- Joins a screwed-on valve body to the side of a steel helium vessel. 6,000 a year.
- Datum: the shoulder on which the valve body seats; distances run outward.
- Vessel: a cylinder 152.4 mm across with a 3 mm wall, its outer face 11.8 mm behind the datum, with a 17.9 mm hole. This joint is permanent and gas-tight.
- Valve body: mouth 23.3 mm wide at the datum, narrowing to a 22.4 mm bore from 1.2 to 3.4 mm. Then 7/8-20 UNEF inside, to 9.8 mm; bottom at 11.8 mm.
- Seal between them: O-ring 20 × 1.5 mm.
- A 19.8 mm disc rests on the adapter's outer end, 11.5 mm from the datum. Its gas windows reach 15.2 mm across.
- 28 bar; dried at 150 °C. The outside stays unpainted.

Stainless steel 304 can be welded to the vessel and needs no paint, so the piece is turned from 304 bar in one chucking.

A 17.5 mm spigot, 3.5 mm long, centres it in the vessel's hole. Behind the shoulder a 25.4 mm neck gives the fillet weld its root and keeps the thread 15 mm from the wall and its heat. The neck is also wider than the valve body's 23.3 mm mouth, so the body seats on metal.

The O-ring's groove has a 20 mm floor and is 2 mm wide. In the 22.4 mm bore the 1.5 mm cord has 1.2 mm, a squeeze of 20%. The 15 mm bore opens nearly the whole of the disc's windows and leaves a flat end to carry it. At the groove 2.5 mm of wall remains; the end load of 1.1 kN gives 8 MPa there.

CAD program (OpenSCAD, mm):

```openscad
// Port adapter.

$fn = 96;

CAP_D = 152.4;
PORT_R = 88;  // from the vessel's axis to the adapter's shoulder
CHAMFER = 0.8;
JOINT_D = 22.225;  // 7/8-20 UNEF
JOINT_L = 11.5;
GLAND_LEAD = 1.2;  // its mouth is wider than the O-ring
JOINT_RING_D = 20;
RING_GROOVE_W = 2;
NECK_D = 25.4;
NECK_Z = CAP_D / 2 - PORT_R;
ADAPTER_BORE = 15;
SPIGOT_D = 17.5;  // 0.4 mm play in the vessel's hole
SPIGOT_L = 3.5;

bore = ADAPTER_BORE / 2;
thread = JOINT_D / 2;
root = JOINT_RING_D / 2;
neck = NECK_D / 2;
spigot = SPIGOT_D / 2;

module adapter() {
    rotate_extrude()
        difference() {
            polygon([
                [bore, NECK_Z - SPIGOT_L], [spigot, NECK_Z - SPIGOT_L],
                [spigot, NECK_Z], [neck, NECK_Z], [neck, 0], [thread, 0],
                [thread, JOINT_L - CHAMFER], [thread - CHAMFER, JOINT_L],
                [bore, JOINT_L]
            ]);
            // O-ring groove
            translate([root, GLAND_LEAD])
                square([neck, RING_GROOVE_W]);
        }
}

adapter();
```
